Four uprights carry the shoulders, arms and head of a reception robot above its deck. The deck's top is 445 mm above the floor and the shoulder beam's underside is at 1100. An M8 screw on the upright's axis comes through each, reaching 15 mm in from below and 14 from above.

Front and rear uprights are tied by a brace at height 640, whose M8 screw runs from front to back right through the upright. An electronics plate is held to the front ones by M5 screws at 700 and 1055, and a service panel to the inner faces of the rear ones at 905 and 1015. Technicians may want to add brackets later.

When the robot is hoisted by its shoulders, one upright carries up to 210 N in tension. Make 400 a year.

Most of the work here is fixing things at different heights, on different faces. A plain square tube would need its own drilled and threaded holes for every plate. A 30 × 30 mm slotted profile in 6063-T6 takes slot nuts at any height on all four sides, so front and rear uprights are one part and later brackets need no drilling. Once deck and beam close its ends, nuts can't be slid in any more, so those brackets take the kind that swings in through the slot.

It is sawn to 655 mm, the distance from deck to beam. The core hole is tapped M8, 20 mm deep at both ends, which is more than either screw reaches. The 210 N hoisting load is small for those threads.

The only other machining is an 8.5 mm cross hole, 195 mm above the lower end, for the brace's screw. It runs through the middle of two opposite slots, so a heavy washer has to bridge the slot's lips under the screw head.

The part in build123d (millimetres):

```python
"""Post. Its origin is the middle of its lower end, 445 above the floor; z points up, and y from front to back."""

from functools import cache
from build123d import *

DECK_Z = 440
PLATE = 5
DECK_TOP = DECK_Z + PLATE
POST = 30
RAIL_Z = 640
SLOT_LIP = 2.2
BEAM_Z = 1100
LOW = (Align.CENTER, Align.CENTER, Align.MIN)
Y = Vector(0, 1, 0)
Z = Vector(0, 0, 1)


def facing(at, way, across=None):
    """A place whose z points that way."""
    return Location(Plane(at, x_dir=across, z_dir=way))


def posts(points, way, d, length, mode=Mode.ADD):
    """Cylinders that start at the points and run that way."""
    with Locations(*[facing(p, way) for p in points]):
        Cylinder(d / 2, length, align=LOW, mode=mode)


def holes(points, way, d, depth):
    posts(points, way, d, depth, Mode.SUBTRACT)


def profile_outline():
    """30 x 30 structural profile with four 8 mm slots."""
    h, slot = POST / 2, [(4.1, 0), (4.1, SLOT_LIP), (8.2, SLOT_LIP), (8.2, 5), (4, 9)]
    side = [(1 - h, -h)] + [(-u, d - h) for u, d in slot] + [(u, d - h) for u, d in slot[::-1]] + [(h - 1, -h)]
    return [tuple(Vector(p).rotate(Axis.Z, a))[:2] for a in (0, 90, 180, 270) for p in side]


def profile(length):
    with BuildSketch() as cut:
        Polygon(*profile_outline(), align=None)
        Circle(3.4, mode=Mode.SUBTRACT)
    extrude(cut.sketch, length)
    holes([(0, 0, 0), (0, 0, length - 20)], Z, 8, 20)


@cache
def make_post():
    with BuildPart() as post:
        profile(BEAM_Z - DECK_TOP)
        holes([(0, -POST / 2, RAIL_Z - DECK_TOP)], Y, 8.5, POST)
    return post.part


result = make_post()
```
